Please design the part that holds hinge, handle and pressing gear in line inside a thermal cycler's lid. Millimetres, from hinge axis and centre plane.

Hinge: a Ø2.9 rod, fixed in Ø9.5 posts at ±49.5. Collars on it, 60.4 to 75.1 each side, stop the lid sliding. Springs coiled round the collars help to lift the lid: their Ø1.4 front legs, at ±68.5, reach 17 ahead and push up about 12 N each, 5.5 above the axis. Brakes at ±92 rest 4 below the axis; their screws, 5.5 ahead, clamp 425 N through Ø7 washers.

Centred 111 ahead: a 124 x 88 plate at 110 °C, moving vertically; Ø6 guide pins at ±72, whose springs push down 37 N each; Ø9.5 catch posts at ±90.5, standing on the body; and, 62 up, the handle's Ø18 hubs, 45 N each. Hooks at ±82 to 85 sweep a 71 radius round the hubs.

Cover screws: ±55, 38 and 178 ahead, 79 up. Room in the cover: 207 wide at the foot, 205 at 76 up, 6 behind to 201 ahead. The body lies 10 below, but within ±56 it rises to 4.5 below, from 6 behind to 15 ahead. 1,500 yearly.

Everything here must line up with everything else, so I make it one moulding. Glass-filled PBT stays stiff beside the 110 °C plate, which passes about 4 mm from the window's edge.

The floor is 2.5 mm thick, stiffened by a 14 mm rim and a raised edge round the window. Two towers carry the handle's hubs. They taper from 90 mm long at the floor to 24 mm at the top, because bending grows downward. Ribs lead the springs' push across to them.

Slots 50 mm long let the catch posts in and the hooks through, whose rims dip 0.5 mm below the floor. Four hollow pillars let the cover screws in from below.

The inner hinge lugs are bored 3.0 mm and carry the lid. The outer ones, at 3.5 mm, only confine the collars, so a small misalignment doesn't bind. Hinge and hub bores are drilled after moulding, which saves side cores and lines up both sides.

Under each brake washer the plastic bears 425 / 28 = 15 MPa.

CAD program (build123d, mm):

```python
"""Lid frame, with the lid closed: x from the centre plane, y ahead, z up. The hinge axis lies at y = 24, z = 222."""

from functools import cache
from math import radians, tan
from build123d import *

HALF = 125
WALL = 3
DRAFT = 1
HINGE_Y = 24
HINGE_Z = 222
ROD_D = 3
LUG_X, LUG_T, LUG_R, LUG_TOP = (58.2, 77.3), 3.7, 6.5, 240
SET_X = 72
COIL_R = 4.75
COIL_WIRE = 1.4
BRAKE_X = 92
BRAKE_H = 8
BRAKE_ARM = 5.5
WASHER_T = 0.5
FLEX_Y = 33
BLOCK_Y = 135
LID_HALF = 106.7
LID_Y = (15, 228)
NOTCH = (81.5, 80)
LID_FLOOR, RIB, LID_BACK, LID_RIM = 213.5, 2.5, 42, 227.5
LID_WINDOW = (132, 96)
PILLARS, PILLAR_TOP = [(x, y) for x in (-55, 55) for y in (62, 202)], 301
SHAFT_Z = 284
HUB_D = 18
PIN = 6
CARRIER = (157, 98)
GUIDE_X = 72
GUIDE_TOP = 222.5
PLAY = 0.3
LINK_X = CARRIER[0] / 2 + PLAY
CATCH_X = 90.5
CUT = Mode.SUBTRACT
UP = (Align.CENTER, Align.CENTER, Align.MIN)


def slope(angle):
    return tan(radians(angle))


def span(size, middle=0):
    return middle - size / 2, middle + size / 2


BRAKE_SCREWS, BRAKE_Z = [(x, HINGE_Y + BRAKE_ARM) for x in span(2 * BRAKE_X)], HINGE_Z - BRAKE_H / 2
BRAKE_SEAT = LID_FLOOR + RIB + WASHER_T


def drafted(sketch, plane, high, angle):
    """A sketch drawn up from its plane; it narrows by the draft angle."""
    with BuildPart() as prism:
        extrude(sketch, high)
        if angle:
            draft(prism.faces().filter_by(Axis.Z, reverse=True), Plane.XY, angle)
    return plane * prism.part


def box(x, y, z, r=0, draft=0, mode=Mode.ADD):
    """A block over the spans x and y, from z[0] to z[1]; it narrows that way by its draft."""
    with BuildSketch() as plan:
        size = abs(x[1] - x[0]), abs(y[1] - y[0])
        RectangleRounded(*size, r) if r else Rectangle(*size)
    add(drafted(plan.sketch, Plane((sum(x) / 2, sum(y) / 2, z[0]), (1, 0, 0), (0, 0, z[1] - z[0])), abs(z[1] - z[0]), draft), mode=mode)


def pins(places, z, d, draft=0, mode=Mode.ADD):
    """Round bosses or holes from z[0] to z[1]; they narrow that way by their draft."""
    h = abs(z[1] - z[0])
    with Locations([Location((*at, z[0]), (180 * (z[1] < z[0]), 0, 0)) for at in places]):
        Cone(d / 2, d / 2 - h * slope(draft), h, align=UP, mode=mode) if draft else Cylinder(d / 2, h, align=UP, mode=mode)


def cross(places, x, d, mode=CUT):
    """Holes or pins along x, at places (y, z)."""
    with Locations([(sum(x) / 2, *at) for at in places]):
        Cylinder(d / 2, abs(x[1] - x[0]), rotation=(0, 90, 0), mode=mode)


def pillars(places, low, top):
    """Hollow pillars, each with the seat of a screw under its top."""
    pins(places, (low, top), 16.5, DRAFT)
    pins(places, (low, top - WALL), 11.5, DRAFT, CUT)
    pins(places, (top, top - WALL), 4.2, 0, CUT)


@cache
def make_lid_frame(drilled=True):
    half, floor, roof = LID_HALF - WALL - 0.6, LID_FLOOR + RIB, HINGE_Z + COIL_R + COIL_WIRE / 2
    with BuildPart() as frame:
        box(span(2 * half), (LID_BACK, LID_Y[1] - WALL - 0.6), (LID_FLOOR, LID_RIM), 3, DRAFT)
        box(span(2 * (half - RIB - 0.3)), (LID_BACK + RIB + 0.3, LID_Y[1] - WALL - RIB - 0.9), (LID_RIM, floor), 1, DRAFT, CUT)
        box(span(LID_WINDOW[0] + 2 * RIB), span(LID_WINDOW[1] + 2 * RIB, BLOCK_Y), (floor, floor + 6), 6, DRAFT)
        for s in (-1, 1):
            box((s * (NOTCH[0] + 0.5), s * half), (HINGE_Y - 2.5, LID_BACK + 4), (LID_FLOOR, floor), 1.5, DRAFT)
            box((s * (half - RIB), s * (half - 0.2)), (HINGE_Y - 1, LID_BACK + 2), (floor, floor + 4), 0, DRAFT)
            for x in LUG_X:  # they rise behind the cover's wall, and bear it when the lid is open
                box(span(LUG_T, s * x), (LID_Y[0] + WALL + 0.3, LID_BACK + 2), (HINGE_Z - LUG_R, LUG_TOP), 0.8, DRAFT / 2)
            box((s * (LUG_X[0] - 1.2), s * (LUG_X[1] + 1.2)), (FLEX_Y, LID_BACK + RIB + 0.5), (roof, roof + RIB), 0, DRAFT)
            for z, x, long in ((floor, (half - 3.9, half - 0.3), 90), (SHAFT_Z + 14, (half - 3.1, half - 1.1), 24)):  # tower
                with BuildSketch(Plane((s * sum(x) / 2, BLOCK_Y, z))):
                    Rectangle(x[1] - x[0], long)
            loft()
            for y in span(58, BLOCK_Y):  # its gussets
                for z, x, thick in ((floor, (CATCH_X - 4, half - 2), 2.4), (floor + 36, (half - 4.5, half - 2.4), 1.7)):
                    with BuildSketch(Plane((s * sum(x) / 2, y, z))):
                        Rectangle(x[1] - x[0], thick)
                loft()
            for y in span(71, BLOCK_Y):  # ribs that take the return springs' push to the tower
                box((s * (LID_WINDOW[0] / 2 + 1), s * (half - 2)), span(2.2, y), (floor, floor + 5), 0, DRAFT)
            box((s * LINK_X, s * (CATCH_X + 6.5)), span(50, BLOCK_Y), (floor, LID_FLOOR), 2, DRAFT, CUT)
        guides = [(x, BLOCK_Y) for x in span(2 * GUIDE_X)]
        pins(guides, (floor, GUIDE_TOP), 11.5, DRAFT)
        pins(guides, (GUIDE_TOP, LID_FLOOR), PIN if drilled else PIN - 0.3, 0, CUT)
        box(span(LID_WINDOW[0]), span(LID_WINDOW[1], BLOCK_Y), (GUIDE_TOP, LID_FLOOR), 4, DRAFT / 2, CUT)
        pillars(PILLARS, LID_FLOOR, PILLAR_TOP)
        pins(BRAKE_SCREWS, (floor, BRAKE_Z), 12.5, DRAFT)
        pins(BRAKE_SCREWS, (LID_FLOOR, BRAKE_SEAT), 7.8, DRAFT, CUT)
        pins(BRAKE_SCREWS, (BRAKE_SEAT, BRAKE_Z), 3.6, 0, CUT)
        if drilled:
            cross([(BLOCK_Y, SHAFT_Z)], (-HALF, HALF), HUB_D)
            cross([(HINGE_Y, HINGE_Z)], span(2 * NOTCH[0]), ROD_D)
            for s in (-1, 1):  # the inner lugs bear, the outer ones only keep the collars
                cross([(HINGE_Y, HINGE_Z)], (s * SET_X, s * NOTCH[0]), ROD_D + 0.5)
    return frame.part


result = make_lid_frame()
```
